Where the lead leaves a hobby servo, something must close the opening, hold the lead against tugs and keep it from kinking at the edge.

The lead is flat: three PVC cores of 1.5 mm, side by side at 1.5 mm pitch. The opening is 6.1 mm wide and 3.0 mm high, in a nylon wall 1.2 mm thick. The two shells part 1.1 mm above its centre, so your piece is laid in from one side and the other shell closes over it.

Measured from the wall's outer face, you may stand out 8 mm, but only if that part bends: the servo is tipped through a tight frame, lead first. Inside the wall there is 9 mm of width. The piece is threaded onto the lead before soldering. Use is dry. We need 300,000 a year.

The part has to bend, squeeze and grip, so it is one injection moulding in TPE. The mould parts along its middle, and a slide forms the lead's passage.

The neck is 6.4 × 3.3 mm, 0.15 mm a side larger than the opening. The shells squeeze it as they close, which shuts the gap and tightens it on the lead. The passage has a 1.3 mm lobe for each 1.5 mm core, so it is stretched over the cores and grips along its whole length.

A flange inside the wall, 8.5 × 5.4 mm and 1.5 mm thick, laps the opening by 1.2 mm all round and takes a tug on the lead. A collar of 7.4 × 4.3 mm outside stops it from being pushed in. Beyond the collar, a sleeve tapers from 3.4 to 2.8 mm in height and ends 6.1 mm from the wall. It gets softer toward its tip, so the lead bends gradually.

CAD program (CadQuery, mm):

```python
"""Grommet. Its origin lies in the case's outer wall face; the lead runs along X."""

import cadquery as cq

WALL = 1.2
SLIP = 0.05
EDGE_R = 0.3
GROMMET_OUT = 6.1
COLLAR_L = 1.5
COLLAR_H = 4.3
SLEEVE_ROOT_H, SLEEVE_TIP_H = 3.4, 2.8
GROMMET_SIDE, GROMMET_NECK_H = 3.1, 3.0  # it is this much wider than high
FLANGE_L, FLANGE_H = 1.5, GROMMET_NECK_H + 2 * 1.2  # it laps the full wall by 1.2 all round
SQUEEZE = 0.15  # a side: the shells squeeze the neck's wall by a fifth, and it grips the lead
CORE_D = 1.5
PASSAGE_D, PASSAGE_WEB = 1.3, 1.0  # the grommet is stretched over the cores, and grips them along its length


def grommet_outline(high, r):
    return cq.Sketch().rect(high + GROMMET_SIDE, high).vertices().fillet(r).reset()


def grommet_passage():
    """One lobe for each core of the flat lead."""
    return (
        cq.Sketch()
        .rect(2 * CORE_D, PASSAGE_WEB)
        .rarray(CORE_D, 1, 3, 1)
        .circle(PASSAGE_D / 2)
        .reset()
        .clean()
    )


collar, neck = grommet_outline(COLLAR_H, 0.7), grommet_outline(GROMMET_NECK_H + 2 * SQUEEZE, 0.3)
root, tip = grommet_outline(SLEEVE_ROOT_H, 0.8), grommet_outline(SLEEVE_TIP_H, 0.8)
flange, passage = grommet_outline(FLANGE_H, 0.7), grommet_passage()

sleeve = (
    cq.Workplane("YZ", origin=(COLLAR_L, 0, 0))
    .placeSketch(root, tip.moved(cq.Location(cq.Vector(0, 0, GROMMET_OUT - COLLAR_L))))
    .loft()
)
grommet = (
    cq.Workplane("YZ")
    .placeSketch(collar)
    .extrude(COLLAR_L)
    .faces(">X")
    .edges()
    .fillet(EDGE_R)
    .union(sleeve)
    .faces(">X")
    .edges()
    .fillet(EDGE_R / 2)
    .union(cq.Workplane("YZ").placeSketch(neck).extrude(-WALL - SLIP))
    .union(cq.Workplane("YZ", origin=(-WALL - SLIP, 0, 0)).placeSketch(flange).extrude(-FLANGE_L))
    .cut(cq.Workplane("YZ").placeSketch(passage).extrude(GROMMET_OUT, both=True))
)

result = grommet
```
